- Purpose: to brace the top of a driver's roll bar, rearward and sideways, in a vehicle weighing 8 kN loaded.
- Datum: centreline, mid-wheelbase and ground. The left one is described; the right one mirrors it.
- Lower end: on the level top of a foot plate, centred 90 mm out, 630 mm back, 938 mm up.
- Upper end: on the level underside of the 30 mm wide top bar, centred 425 mm out, 400 mm back, 1,630 mm up.
- Worst load: the vehicle's weight pushing the bar forward or back, shared by two stays.
- Both neighbours are weldable steel.
- It stands inside the cab, at down to −40 °C.
- Yearly need: two.

Between the two ends the stay runs 335 mm sideways, 230 mm lengthwise and 692 mm up, so it is 802 mm long on its middle line. Only the lengthwise part resists a fore-and-aft push: 4 kN × 802/230 = 14 kN along each stay.

A 20 × 20 × 2 mm tube in S355 has about 137 mm² of section and carries that at 102 MPa. Buckling is the closer limit. With a second moment of about 7,200 mm⁴ and pinned ends, it buckles at π² × 210,000 × 7,200/802² = 23 kN, or 1.7 times the load. The welded ends add to that.

Stock tube needs only a saw. Both ends are mitred level, at about 30° to a square cut, so they sit flat on the foot plate and under the bar and can be welded round without packing. There are no holes to weaken it.

The model, in CadQuery:

```python
"""Roll stay. Drawn along x with its middle at the origin, not in its place in the vehicle, whose upward direction lies about 30 degrees from x toward y. Both ends are mitred to lie level once it is in place."""

import math
import cadquery as cq

TUBE = 30
RAIL_X = 90
CROSS_Y = (-370, 15, 400)
DECK_Z = 930
SHEET = 2
ROLL_TOP = 1660
ROLL_FOOT_T = 6
STAY = 20
STAY_TOP_X = 425
STAY_FOOT_Y = 630
ROLL_FOOT_Z = DECK_Z + SHEET + ROLL_FOOT_T
Z = cq.Vector(0, 0, 1)


def make_tube(side, length, wall=2):
    """Square tube along x, centred."""
    bore = side - 2 * wall
    inside = cq.Workplane("XY").box(length, bore, bore).edges("|X").fillet(1)
    return cq.Workplane("XY").box(length, side, side).edges("|X").fillet(wall + 1).cut(inside)


def stay_ends(side=1):
    return cq.Vector(side * RAIL_X, STAY_FOOT_Y, ROLL_FOOT_Z), cq.Vector(side * STAY_TOP_X, CROSS_Y[2], ROLL_TOP - TUBE)


foot, top = stay_ends()
half = (top - foot).Length / 2
lean = (top - foot).getAngle(Z)
skew = STAY * math.tan(lean)

# the room between the two mitres
between = (
    cq.Workplane("XY")
    .polyline([(-half + skew, -STAY), (half + skew, -STAY), (half - skew, STAY), (-half - skew, STAY)])
    .close()
    .extrude(STAY, both=True)
)

result = make_tube(STAY, 2 * (half + STAY)).intersect(between)
```
